This housing holds a 53 mm ball, two seats and a stem in a corrosive vacuum line. Measure from the ball's centre: pipe along X, stem up Z.

- End caps close on faces at X ±24.5, drawn by four 11.1 mm bolts on a 57 mm square. This length sets the seat load.
- Seats, 55.7 mm across with 4 mm rims, slide in against the caps, then spread 0.3 mm and need backing.
- An O-ring, 55.25 × 2.62, surrounds each rim.
- Stem journal: 14.95 mm, with a 14.5 × 2.65 O-ring. Squeeze all O-rings 20 to 28%.
- Lower bearing: 23 mm flange at Z 29.5 to 31. Upper bearing: 35.2 mm disc at Z 40.5 to 43.5, flush on top. Both sleeves: 18.95 mm.
- Bracket: four 1/4-20 screws, 36 mm square; stop pin at Y -23.5.
- Mark the pump end, -X.
- Under 90 mm wide, and light. 400 a year.

Corrosive gas and vacuum call for 316L. Bar suits 400 a year: the cavity and seal faces are turned, the outline and holes milled.

The cavity is 56 mm, so the seats slide in with 0.3 mm of play and find the wall when spread. A counterbore, 63 mm wide and 2 mm deep, squeezes each O-ring by 24%; the seat's rim is its inner wall. The 19 mm gland squeezes the stem O-ring by 22% once stretched, and a 30° lead-in protects it during fitting.

Bolt holes of 11.5 mm, with their edges broken, leave 2.8 mm of flat face to the counterbore. Four lobes carry them, and the sides between are recessed to 70 mm across to save mass.

All tapped holes are blind, so none opens the vacuum, and each has room below its thread for the tap. The stop-pin hole is only 8.5 mm deep and ends 1.2 mm above a bolt hole. An arrow, engraved 0.3 mm deep, points to the pump end.

CAD program (CadQuery, mm):

```python
"""Body."""

from math import cos, radians, sin, sqrt
import cadquery as cq

BOLT_PITCH = 57
LOBE_R = 12
WAIST = 70  # across the recessed sides; the underside is recessed alike
BLEND_R = 10.5
TOP = 43.5
EDGE = 0.3  # broken edges
BOLT_HOLE = 11.5
BOLT_AT = BOLT_PITCH / 2
CORNERS = [(1, 1), (1, -1), (-1, -1), (-1, 1)]
BOLT_HOLES = [(i * BOLT_AT, j * BOLT_AT) for i, j in CORNERS]
BODY_L = 49
CAVITY_D = 56
GROOVE_D, GROOVE_DEPTH = 63, 2  # squeezes the body O-ring 24%
GLAND_D = 19
GLAND_LEAD = 0.5  # 30 degree lead-in for the stem O-ring
ROOF_D, ROOF = 24, 31  # back counterbore for the lower bearing
DISC_D = 35.5
DISC_T = 3
PAD_PITCH, STOP_Y = 36, -23.5
TAP_D = 6.35
TAP_DRILL = 5.1
TAP_MOUTH = 7.2
PAD_THREAD, PAD_DEPTH = 9, 13  # blind
STOP_THREAD, STOP_DEPTH = 6.4, 8.5  # ends above the bolt hole
PAD_HOLES = [(i * PAD_PITCH / 2, j * PAD_PITCH / 2) for i, j in CORNERS]
TOP_HOLES = [(PAD_HOLES, PAD_THREAD, PAD_DEPTH), ([(0, STOP_Y)], STOP_THREAD, STOP_DEPTH)]
ARROW_L, ARROW_BARB, ARROW_ANGLE, ARROW_W, ARROW_DEPTH = 24, 8, 30, 1.5, 0.3  # on the rear side, toward the vacuum end
ARROW_STROKES = [(ARROW_L, 0), (ARROW_BARB, ARROW_ANGLE), (ARROW_BARB, -ARROW_ANGLE)]


def outline(start, top=TOP):
    """Four bolt lobes on a square waist, under a flat top that falls at 45 degrees onto the upper lobes."""
    touch = BOLT_AT + LOBE_R * cos(radians(45))
    flat = 2 * touch - top
    side = WAIST / 2
    meet = BOLT_AT - sqrt(LOBE_R**2 - (side - BOLT_AT) ** 2)  # where a lobe leaves the waist
    return (
        cq.Workplane("YZ", origin=(start, 0, 0))
        .moveTo(-flat, top)
        .lineTo(flat, top)
        .lineTo(touch, touch)
        .threePointArc((BOLT_AT + LOBE_R, BOLT_AT), (side, meet))
        .lineTo(side, -meet)
        .threePointArc((touch, -touch), (meet, -side))
        .lineTo(-meet, -side)
        .threePointArc((-touch, -touch), (-side, -meet))
        .lineTo(-side, meet)
        .threePointArc((-BOLT_AT - LOBE_R, BOLT_AT), (-touch, touch))
        .close()
    )


def lobed_block(start, length):
    return (
        outline(start)
        .extrude(length)
        .edges("|X")
        .filter(lambda e: abs(max(abs(e.Center().y), -e.Center().z) - WAIST / 2) < 1e-6)
        .fillet(BLEND_R)
        .faces(">X")
        .workplane(origin=(0, 0, 0))
        .pushPoints(BOLT_HOLES)
        .hole(BOLT_HOLE)
        .faces("|X")
        .edges()
        .chamfer(EDGE)
    )


body = (
    lobed_block(-BODY_L / 2, BODY_L)
    .faces(">X")
    .workplane(origin=(0, 0, 0))
    .cboreHole(CAVITY_D, GROOVE_D, GROOVE_DEPTH)
    .faces("<X")
    .workplane(origin=(0, 0, 0))
    .circle(GROOVE_D / 2)
    .cutBlind(-GROOVE_DEPTH)
)
body = body.cut(cq.Workplane("XY").circle(ROOF_D / 2).extrude(ROOF))

top_plane = cq.Workplane("XY", origin=(0, 0, TOP))
disc_floor = cq.Workplane("XY", origin=(0, 0, TOP - DISC_T))
body = (
    body.copyWorkplane(top_plane)
    .cboreHole(GLAND_D, DISC_D, DISC_T, depth=TOP)
    .copyWorkplane(disc_floor)
    .cskHole(GLAND_D, GLAND_D + 2 * GLAND_LEAD, 60, depth=DISC_T)
)
for places, thread, depth in TOP_HOLES:
    body = (
        body.copyWorkplane(top_plane)
        .pushPoints(places)
        .cskHole(TAP_D, TAP_MOUTH, 90, depth=thread)
        .copyWorkplane(top_plane)
        .pushPoints(places)
        .hole(TAP_DRILL, depth)
    )

for length, angle in ARROW_STROKES:
    x = -ARROW_L / 2 + length / 2 * cos(radians(angle))
    z = length / 2 * sin(radians(angle))
    stroke = (
        cq.Workplane("XZ", origin=(0, WAIST / 2, 0))
        .center(x, z)
        .slot2D(length + ARROW_W, ARROW_W, angle)
        .extrude(ARROW_DEPTH)
    )
    body = body.cut(stroke)

result = body
```
